A dry transformer of 2.85 t stands in a container on two parallel skids, 820 mm apart. Positions are from the skid's middle.

- Below: two rubber pads, 140 mm long, 200 mm wide and 10 mm thick, centred at ±535 mm. An M16 bolt passes down through the middle of each into the floor's bearers. Separate tubes take the bolts' clamping force.
- Above, all 75 mm over the floor: two welded feet, 50 mm long and 100 mm wide, at ±215 mm, and between them a pad for the core, 200 × 120 mm.
- When a crane snatches the container up, the transformer weighs twice as much: 28 kN on each skid.
- An M10 screw for an earth lead is needed on a side face near one end.
- The transformer leaves through an opening 1,590 mm wide, with the skids lying across it.
- A room ventilated with outside air, −25 to +50 °C. 240 a year.

Bending between the pads decides this part. A channel with its legs down gives a flat top for the feet and the core's pad, and two long edges that stand on the rubber.

It is laser cut from 10 mm S355MC and folded to 200 × 65 with an inside radius of 16, then painted. At 240 a year this needs no tooling.

With 14 kN on each foot, the skid bends with 14 × (0.535 − 0.215) = 4.5 kN m. The section has about 21,000 mm³, so the legs' edges see some 210 MPa. The core is most of the weight, though, and stands on its pad. If that pad took the whole load, each half of it would press 50 mm from the middle: 14 × (0.535 − 0.05) = 6.8 kN m, or about 320 MPa. S235, with its yield of 235, would only just bear the first case and would miss the second by some 85 MPa. The sheet is therefore S355MC: its yield of 355 covers both cases, and any sharing between feet and pad, and it folds to the same radius.

The length of 1,220 covers both rubber pads by 5 and passes the opening easily. The bolt holes are 17.5. The earth screw has its thread in the leg's full 10 mm, 38 below the top and so clear of the bend. The thread and the face under the lead's lug are masked before painting, so that the lug lies on bare steel. The model still has only a plain 10 mm hole there, with neither the thread nor the masking.

The model, in OpenSCAD:

```openscad
// Skid.

$fn = 96;

SIDES = [-1, 1];
CLEAR_16 = 17.5;
SKID_L = 1220;
SKID_W = 200;
SKID_H = 65;
SKID_T = 10;  // S355MC; S235 would yield under the core's pad
SKID_R = 16;
ANCHOR_X = 535;
SKID_EARTH = [50 - SKID_L / 2, SKID_W / 2, -38];
eps = 0.01;

// A rectangle from bottom to top, with its two upper corners rounded.
module arch(wide, bottom, top, radius) {
    hull() {
        for (side = SIDES)
            translate([side * (wide / 2 - radius), top - radius])
                circle(radius);
        translate([-wide / 2, bottom])
            square([wide, top - radius - bottom]);
    }
}

// A folded U: its back lies on v = 0, its legs reach down to v = -deep.
module channel(wide, deep, thick, radius) {
    difference() {
        arch(wide, -deep, 0, radius + thick);
        arch(wide - 2 * thick, -deep - eps, -thick, radius);
    }
}

difference() {
    rotate([90, 0, 90])
        linear_extrude(SKID_L, center = true)
            channel(SKID_W, SKID_H, SKID_T, SKID_R);

    for (side = SIDES)
        translate([side * ANCHOR_X, 0, -SKID_T - eps])
            cylinder(d = CLEAR_16, h = SKID_T + 2 * eps);

    translate(SKID_EARTH)
        rotate([90, 0, 0])
            translate([0, 0, -eps])
                cylinder(d = 10, h = SKID_T + 2 * eps);
}
```
